Top closure for a robot's vertical aluminium column, which slides up and down past fixed guide blocks. 150 a year.

Datum: centre of the column's end, 60 mm wide and 30 mm deep.
- Two M6 threads, 15 mm left and right of the centre.
- A rail 15 mm wide runs down the rear face, centred 15 mm to the left. The guide blocks on it are 34 mm wide and begin 4.3 mm behind that face.
- In the crate, a tie with an M6 bolt holds the column. It needs a hole clear of the right-hand side, in the front half of the depth.

The column with its tool and load weighs about 11.5 kg. If its belt breaks, it drops onto a rubber buffer. Should the buffer give way, the cap is the last thing that keeps the column from running out of its blocks; at the buffer there are 9 mm left. Also keep dirt out of the hollow profile.

Three jobs fit in one flat outline, so the cap is laser-cut from 4 mm S235 and zinc-plated, with no bend or weld.

The main part covers the column's 60 x 30 mm end and is held by two M6 screws through 6.6 mm holes. At the rear a nose 30 mm wide stands out 10 mm. The blocks begin 4.3 mm behind the face, so the nose catches one flank of the upper one, beside the rail, over roughly 5 x 9 mm. How well it stands a full drop after the buffer has given way has to be tested.

On the right, a rounded ear 14 mm wide reaches 22 mm past the side. Its 6.6 mm hole is centred 14 mm outside the column and 8 mm ahead of the centre, where the tie's bolt can be reached.

The part in OpenSCAD (millimetres):

```openscad
// Column cap. Closes the column's top; its ear takes the transport tie.

$fn = 96;

CLEARANCE_M6 = 6.6;
COLUMN_W = 60;
COLUMN_D = 30;
COLUMN_PORTS = [-15, 15];
COLUMN_CAP_T = 4;
END_NOSE = [30, 10];  // keeps the guide blocks on their rails if a belt breaks

CORNER_R = 2;
EAR_L = 44;
EAR_W = 14;
EAR_Y = -8;

module rounded_rectangle(w, d, r) {
    offset(r = r)
        square([w - 2 * r, d - 2 * r], center = true);
}

module slot(l, w) {
    hull()
        for (x = [-1, 1] * (l - w) / 2)
            translate([x, 0])
                circle(d = w);
}

linear_extrude(height = COLUMN_CAP_T)
    difference() {
        union() {
            rounded_rectangle(COLUMN_W, COLUMN_D, CORNER_R);
            translate([COLUMN_W / 2, EAR_Y])
                slot(EAR_L, EAR_W);
            translate([0, COLUMN_D / 2])
                rounded_rectangle(END_NOSE[0], 2 * END_NOSE[1], CORNER_R);
        }
        for (x = COLUMN_PORTS)
            translate([x, 0])
                circle(d = CLEARANCE_M6);
        translate([COLUMN_W / 2 + 14, EAR_Y])
            circle(d = CLEARANCE_M6);
    }
```
